We need the moving part of a pool cleaner's valve. Flow throws it from side to side 4 to 8 times a second, and it must shut a port at each end.

Its ASA seat is a V with a tip radius of 4.7 mm and flanks at 18.4° either side of the middle. All distances run from the centre of that tip. The side walls are 36 mm apart there and widen 1° a side; their roots have 1 mm radii. Each flank has a port from 6 to 68 mm down, 26 to 27.5 mm wide. Two fixed horns stand on a radius of 78.2 mm and keep the part in. It should swing about 15°.

A shut port pulls with 52 N, and 174 N for an instant. The water carries grit and chlorine and reaches 50 °C. The owner replaces this part through an opening of 62 × 37 mm. Make 30,000 a year, plus spares.

It strikes and seals at every beat, so I mould it in TPU, which is tough and beds onto the ledges. It must be a polyether grade, as warm water breaks down the polyester kind. A pin would run in small holes full of grit. Instead a round nose of 4.5 mm radius rocks in the V's tip over the full width.

The V opens 36.7°, so a 22° wedge leaves the 15° swing. It is 35 mm wide, 0.5 mm clear of each wall, and reaches 77 mm, 1.2 mm short of the horns, which leaves room to swell. The long edges are bevelled 0.8 mm to clear the rounded roots.

A solid wedge would be heavy and sink in the mould. I hollow both flanks between two 7.5 mm cheeks, which cover the ports' side edges. The 6.5 mm web between them is wavy, its ridges running from cheek to cheek to stiffen that span. Six dimples, 4 to 5 mm deep, core the thick end.

CAD program (OpenSCAD, mm):

```openscad
// Hammer. The flapper, a loose wedge: a round nose to rock on, two cheeks, a wavy web and a dimpled end.

$fn = 96;

DRAFT = 0.7;
WEDGE = 22;
HAMMER_REACH = 77;
HAMMER_TIP = 4.5;
HAMMER_WIDTH = 35;
HAMMER_CORNER = 1.5;
HAMMER_BEVEL = 0.8;
CHEEK = 7.5;
HAMMER_HEAD = 8;
WEB = 6.5;
WAVE_PITCH = 18;
WAVE = 3;
PIT_D = 9;
PIT_DEPTH = 5;
PIT_PITCH_U = 11.5;
PIT_PITCH_Y = 15;

// A V with a round tip about the origin that opens downward; angle is that of one flank.
module wedge_profile(tip, angle, reach) {
    end = tip * cos(angle) + (tip * sin(angle) + reach) * tan(angle);
    steps = 48;
    polygon(concat(
        [for (k = [0:steps]) let (a = angle + (180 - 2 * angle) * k / steps) tip * [cos(a), sin(a)]],
        [[-end, -reach], [end, -reach]]
    ));
}

// Stands an XY profile up in the XZ plane, centred on y = 0.
module upright(width) {
    rotate([90, 0, 0]) linear_extrude(width, center = true) children();
}

// The hollow between the cheeks on one side of the wavy web.
module hammer_pocket(side) {
    start = 3;
    end = HAMMER_REACH - HAMMER_HEAD - 1;
    steps = round((end - start) / WAVE_PITCH * 32);
    wave = [
        for (k = [0:steps]) let (d = start + (end - start) * k / steps)
            [side * WEB / 2 + WAVE / 2 * sin(360 * (d - start) / WAVE_PITCH), -d]
    ];
    half = HAMMER_WIDTH / 2 - CHEEK;
    flare = half + 30 * tan(1);
    intersection() {
        upright(2 * HAMMER_WIDTH)
            polygon(concat(wave, [[side * 25, -end - 0.5], [side * 25, 0.5 - start]]));
        linear_extrude(2 * HAMMER_REACH, center = true)
            polygon([[0, -half], [side * 30, -flare], [side * 30, flare], [0, half]]);
    }
}

module body() {
    upright(2 * HAMMER_WIDTH)
        offset(r = HAMMER_CORNER) offset(delta = -HAMMER_CORNER)
            intersection() {
                wedge_profile(HAMMER_TIP, WEDGE / 2, HAMMER_REACH + 5);
                circle(HAMMER_REACH, $fn = 360);
            }
}

module drafted_sides() {
    half = HAMMER_WIDTH / 2;
    edge = half - 30 * tan(DRAFT);
    linear_extrude(4 * HAMMER_REACH, center = true)
        polygon([[0, -half], [30, -edge], [30, edge], [0, half], [-30, edge], [-30, -edge]]);
}

// Bevels along the cheeks clear the rounded roots of the seat's ledges
module bevel() {
    size = HAMMER_BEVEL + 2;
    width = HAMMER_WIDTH + 2;
    hull() {
        upright(width - 2 * size)
            wedge_profile(HAMMER_TIP + 1, WEDGE / 2, HAMMER_REACH + 5);
        upright(width)
            offset(delta = -size) wedge_profile(HAMMER_TIP + 1, WEDGE / 2, HAMMER_REACH + 5);
    }
}

difference() {
    intersection() {
        body();
        drafted_sides();
        bevel();
    }
    for (side = [1, -1])
        hammer_pocket(side);
    for (u = [-1, 0, 1], v = [-0.5, 0.5])
        translate([u * PIT_PITCH_U, v * PIT_PITCH_Y, -HAMMER_REACH - 1])
            cylinder(h = PIT_DEPTH + 1, r1 = PIT_D / 2 + 0.2, r2 = PIT_D / 2 - 0.5);
}
```
